Please design the rear closure of a hand-held bicycle light. Riders unscrew it with bare or wet fingers to charge, then close it again to IP44.

Datum: the closure's rear face.
- The tube's 30 mm shoulder lies 20.5 mm ahead. From it a spigot reaches 10 mm back, 27.9 mm across on its first 4.1 mm and with M27 × 1 thread on its last 4.3 mm. A 1.5 mm O-ring sits in its 25.6 mm groove, centred 2.3 mm from the shoulder.
- A plastic insert, 19.6 mm across and 1.5 mm thick, closes the rear flush. Its four snap arms run on a 17.3 mm circle; their barbs reach 18.3 mm and catch at 6.2 mm depth.
- A cord ferrule behind the insert reaches 7.8 mm deep and must stay outside the sealed room.

The cord can pull rearwards with 100 N. The tube is anodised aluminium and sheds heat. We build 30,000 a year.

Aluminium 6061-T6 matches the tube and carries heat to the air. The cap is turned from bar, milled for grip and anodised.

An 11 mm deep socket takes the spigot. Its 28 mm seal bore leaves the ring 1.2 mm, a squeeze of 20%, and the mouth opens to 29 mm so that the ring is not cut on the way in. The thread has reliefs at both ends, and the cap stops on the tube's shoulder.

From behind, a 17.5 mm pocket goes 8 mm deep. A groove 18.5 mm across and 2 mm wide catches the barbs. The 1.5 mm floor between pocket and socket keeps water at the cord out of the light.

Twenty flutes give the fingers a hold. They are only 0.3 mm deep, because the wall round the seal bore is 1 mm; under their front ends 0.7 mm remains. The rear edge is rounded to 4.5 mm.

The model, in CadQuery:

```python
"""Tail cap."""

import math

import cadquery as cq

EDGE = 0.2
BODY_D = 30
CAP_L = 20.5
CAP_ROUND = 4.5
FLUTES, FLUTE_R, FLUTE_DEPTH, FLUTE_FROM, FLUTE_TO = 20, 3, 0.3, 7.5, 16.5
THREAD_D = 27
THREAD_AT = 6
SEAL_D, SEAL_L, SOCKET_L, RELIEF_D, RELIEF_W = 28, 4.4, 11, 27.4, 1.6  # the socket for the tube's spigot
RAMP_H, RAMP_L = 0.5, 1.4  # a 20 degree lead-in, whose mouth is 0.4 wider than the O-ring in its groove
POCKET_D, POCKET_L = 17.5, 8  # holds the cord's ends outside the sealed room
BARB = 0.5
CATCH_W = 2
INSERT_D = 20
INSERT_T = 1.5


def socket(mouth, way):
    """Half section of a threaded socket from its mouth inward: lead-in, seal bore, pilot, thread, relief."""
    steps = [(SEAL_D + 2 * RAMP_H, 0), (SEAL_D, RAMP_L), (SEAL_D, SEAL_L), (RELIEF_D, SEAL_L), (RELIEF_D, THREAD_AT),
             (THREAD_D, THREAD_AT), (THREAD_D, SOCKET_L - RELIEF_W), (RELIEF_D, SOCKET_L - RELIEF_W), (RELIEF_D, SOCKET_L)]
    return [(d / 2, mouth + way * depth) for d, depth in steps]


r, floor, catch_r = BODY_D / 2, CAP_L - SOCKET_L, POCKET_D / 2 + BARB

half, diag = (FLUTE_TO - FLUTE_FROM) / 2, FLUTE_R * math.sqrt(0.5)
flute = (
    cq.Workplane("XZ")
    .moveTo(0, -half - FLUTE_R)
    .threePointArc((diag, -half - diag), (FLUTE_R, -half))
    .lineTo(FLUTE_R, half)
    .threePointArc((diag, half + diag), (0, half + FLUTE_R))
    .close()
    .revolve(360, (0, 0), (0, 1))
)
flutes = (
    cq.Workplane("XZ", origin=(0, (FLUTE_FROM + FLUTE_TO) / 2, 0))
    .polarArray(r + FLUTE_R - FLUTE_DEPTH, 0, 360, FLUTES)
    .eachpoint(lambda loc: flute.val().moved(loc), useLocalCoordinates=True)
)

cap = (
    cq.Workplane("XY")
    .moveTo(INSERT_D / 2, 0)
    .lineTo(r - CAP_ROUND, 0)
    .tangentArcPoint((r, CAP_ROUND), relative=False)
    .polyline([(r, CAP_L - EDGE), (r - EDGE, CAP_L), *socket(CAP_L, -1), (0, floor),
               (0, POCKET_L), (catch_r, POCKET_L), (catch_r, POCKET_L - CATCH_W), (POCKET_D / 2, POCKET_L - CATCH_W),
               (POCKET_D / 2, INSERT_T), (INSERT_D / 2, INSERT_T)], includeCurrent=True)
    .close()
    .revolve(360, (0, 0), (0, 1))
    .cut(flutes)
)

result = cap
```
